- Moves a magnet pack 24 mm in a 32 mm bore: 483 N of air, 0.6 m/s. Datum: the face on the yoke, z up; 3,000 a year.
- Yoke: peg 7.92 mm across, 9 high, tapped M5 for a 20 mm screw with 6.8 mm engaged; O-ring 8 x 1.5 round its foot; 3 mm dowel at (6.3, 6.3).
- Magnets reach z = -14.05, with 0.45 mm of side room in a pocket that can sit 0.04 mm off the bore's axis.
- Stops: below, a ring of 29.7 mm bore, met at z = 8.9 when lowered; above, a 21 mm pad with an 8 mm bore at z = 30.7.
- When raised, a fixed disc lies at z = 26.7. Its boss, 21 to 26 mm across, hangs to z = 24.2.
- A ring magnet, 27 x 20 x 3, belongs 2.5 mm under that boss. It is brittle; -10 to 60 °C.
- A fixed 3 mm pin at (-7.25, 0) reaches z = 3.2 when raised, and stops rotation.
- Bought seal: root 24 mm, groove 3.25. Wear rings: root 29 mm, 2.5 wide, 0.06 mm play.

Light weight and many round steps suggest 6061-T6 turned in one piece, then milled and anodised.

The 31.7 mm body clears the bore by 0.15 mm a side, so its metal never touches. The wear rings sit at its two ends, 15 mm overall, with the seal between. The magnets' edge is 24 mm below and strays 0.03 + 0.06 × 24 / 15 = 0.13 mm. The peg's play in its 8 mm seat adds 0.04 mm and the pocket's offset another 0.04, which makes 0.21 mm as drawn, of the 0.45 mm there. One ring alone would let the body tilt and rub the bore.

The body's lower face, at z = 8.9, is the down stop. A 19.8 mm hub passes through the fixed disc and meets the upper stop. Round the hub, a dish 8 mm deep takes the ring magnet and lets the boss dip in. It leaves 0.5 mm under the magnet for an elastic bed, since aluminium and magnet grow differently.

The dish is wider than the seal groove's root, so its floor stays 1.2 mm above that groove. The guide hole is blind, 3.4 mm wide and 28.2 deep; a through hole would join the two air chambers.

The model, in FreeCAD:

```python
"""Piston. Carries seal, wear rings and ring magnet; its shoulder and its hub land on the dampers. Origin in the face that lies on the yoke"""

import FreeCAD as App
import Part
from FreeCAD import Vector
from math import radians, tan

STROKE = 24
BOND_LINE = 0.05  # epoxy between the sectors and the yoke, kept at this thickness by its glass beads
EDGE = 0.3
DRILL_POINT = 118
M5_CLEAR = 5.5
PIN_D, PIN_DRILL, PIN_REAM, PIN_CHIP_ROOM = 3, 2.8, 2.98, 0.5
DOWEL_SEAT_L = 4.5
GUIDE_R = 7.25
PAD_H = 6
FACE_H = 16
NOSE_SETBACK = 0.3
FLOOR_T = 1
SEAL_STEP_H = 1.2
SPIGOT_H = 1.5
TUBE_L = 45.5
GALLERY_H = 3
LATCH_SEAT_H = 1  # its share in the tube, which centres it
MAGNET_H = 10
MAGNET_CLEAR = 0.45  # over the floor at full stroke; three machined lengths, damper, magnet and bond line stray 0.17 at most, so 0.2 outlasts the damper's give
RING_D = 27
RING_BORE = 20
YOKE_T = 4
PEG_D, PEG_H = 8, 9
KEY_AT = (6.3, 6.3)  # the dowel that clocks the yoke and takes the screw's torque, over the middle of a pole
PISTON_D = 31.7
SHANK_D = 24  # from the shoulder down to the yoke; the piston is held here while its screw is tightened
CROWN_CLEAR = 0.5  # under the latch disc
WEAR_ROOT_D, WEAR_GROOVE_W = 29, 2.65
SHOULDER_LAND, SEAL_LAND, CROWN_LAND = 1.2, 1, 0.8  # tumbling rounds their edges
SEAL_ROOT_D, SEAL_GROOVE_W = 24, 3.25
HUB_D, DISH_D, DISH_H = RING_BORE - 0.2, RING_D + 0.2, 8  # the ring magnet is bedded on the dish's floor
GUIDE_HOLE_D, GUIDE_HOLE_L = 3.4, 28.2  # blind; 3.5 of the guide pin stay in it at full stroke
SCREW_ROOM_D, SCREW_ROOM_H = 9, 8.5
JOINT_STEP_D, JOINT_STEP_H = 11.8, 1.2
PEG_ROOF = PEG_H + 0.3
TUBE_Z = PAD_H + FACE_H
HEAD_Z = TUBE_Z + TUBE_L
LATCH_Z = HEAD_Z - LATCH_SEAT_H
LOWER_STOP_Z = TUBE_Z + SPIGOT_H + SEAL_STEP_H
MAGNET_Z = NOSE_SETBACK + FLOOR_T + MAGNET_CLEAR + STROKE
YOKE_Z = MAGNET_Z + MAGNET_H + BOND_LINE
PISTON_Z = YOKE_Z + YOKE_T
UPPER_STOP_Z = HEAD_Z + GALLERY_H
SHOULDER = LOWER_STOP_Z + STROKE - PISTON_Z
CROWN = LATCH_Z - CROWN_CLEAR - PISTON_Z
PISTON_L = UPPER_STOP_Z - PISTON_Z
WEAR_GROOVES = (SHOULDER + SHOULDER_LAND, CROWN - CROWN_LAND - WEAR_GROOVE_W)
SEAL_GROOVE = WEAR_GROOVES[0] + WEAR_GROOVE_W + SEAL_LAND


def rims(part, *places):
    """The round edges about the piece's axis at these (diameter, height)."""
    circles = [e for e in part.Edges if isinstance(e.Curve, Part.Circle)]
    return [e for d, z in places for e in circles if abs(2 * e.Curve.Radius - d) < 1e-4 and (e.Curve.Center - Vector(0, 0, z)).Length < 1e-4]


def point_l(d):
    """The length of a drill's point."""
    return d / 2 / tan(radians(DRILL_POINT / 2))


def drilled_hole(d, depth):
    """A blind hole that ends in the drill's point, from z = 0 down."""
    point = Part.makeCone(0, d / 2, point_l(d), Vector(0, 0, -depth - point_l(d)))
    return Part.makeCylinder(d / 2, depth, Vector(0, 0, -depth)).fuse(point)


def tapped_hole(d, thread_l, drill, drill_l, mouth):
    """A countersunk blind thread, from z = 0 down."""
    sink_h = (mouth - d) / 2
    thread = Part.makeCylinder(d / 2, thread_l, Vector(0, 0, -thread_l))
    sink = Part.makeCone(d / 2, mouth / 2, sink_h, Vector(0, 0, -sink_h))
    return drilled_hole(drill, drill_l).multiFuse([thread, sink]).removeSplitter()


def pin_seat(depth):
    """A chamfered, reamed blind hole that a pin is pressed into, from z = 0 down."""
    return tapped_hole(PIN_REAM, depth, PIN_DRILL, depth + PIN_CHIP_ROOM, PIN_D + 2 * EDGE)


def pin_hole(d, depth):
    """A chamfered blind hole that a pin slides in, from z = 0 down."""
    sink = Part.makeCone(d / 2, d / 2 + EDGE, EDGE, Vector(0, 0, -EDGE))
    return drilled_hole(d, depth).fuse(sink).removeSplitter()


def steps(*sizes):
    """Turned steps about z, each (diameter, from, to)."""
    first, *others = [Part.makeCylinder(d / 2, z1 - z0, Vector(0, 0, z0)) for d, z0, z1 in sizes]
    return first.multiFuse(others).removeSplitter()


def groove(root_d, z0, width):
    """The ring that an outside groove takes away."""
    base = Vector(0, 0, z0)
    return Part.makeCylinder(root_d, width, base).cut(Part.makeCylinder(root_d / 2, width, base))


dowel_seat, guide_hole = pin_seat(DOWEL_SEAT_L), pin_hole(GUIDE_HOLE_D, GUIDE_HOLE_L)
piston = steps((SHANK_D, 0, SHOULDER), (PISTON_D, SHOULDER, CROWN), (HUB_D, CROWN, PISTON_L))
piston = piston.cut(groove(SEAL_ROOT_D, SEAL_GROOVE, SEAL_GROOVE_W))
for z in WEAR_GROOVES:
    piston = piston.cut(groove(WEAR_ROOT_D, z, WEAR_GROOVE_W))
# The joint ring's step, the seat of the yoke's peg and the screw's hole
piston = piston.cut(steps((JOINT_STEP_D, 0, JOINT_STEP_H), (PEG_D, 0, PEG_ROOF), (M5_CLEAR, 0, PISTON_L), (SCREW_ROOM_D, PISTON_L - SCREW_ROOM_H, PISTON_L)))
dish_floor = Vector(0, 0, CROWN - DISH_H)
dish = Part.makeCylinder(DISH_D / 2, DISH_H, dish_floor).cut(Part.makeCylinder(HUB_D / 2, DISH_H, dish_floor))
piston = piston.cut(dish).removeSplitter()
piston = piston.makeChamfer(EDGE, rims(piston, (SHANK_D, 0), (PISTON_D, CROWN), (DISH_D, CROWN), (HUB_D, PISTON_L), (PEG_D, JOINT_STEP_H)))
piston = piston.cut(dowel_seat.rotated(Vector(0, 0, 0), Vector(1, 0, 0), 180).translated(Vector(*KEY_AT, 0)))
piston = piston.cut(guide_hole.translated(Vector(-GUIDE_R, 0, PISTON_L)))

result = piston
Part.show(result)
```
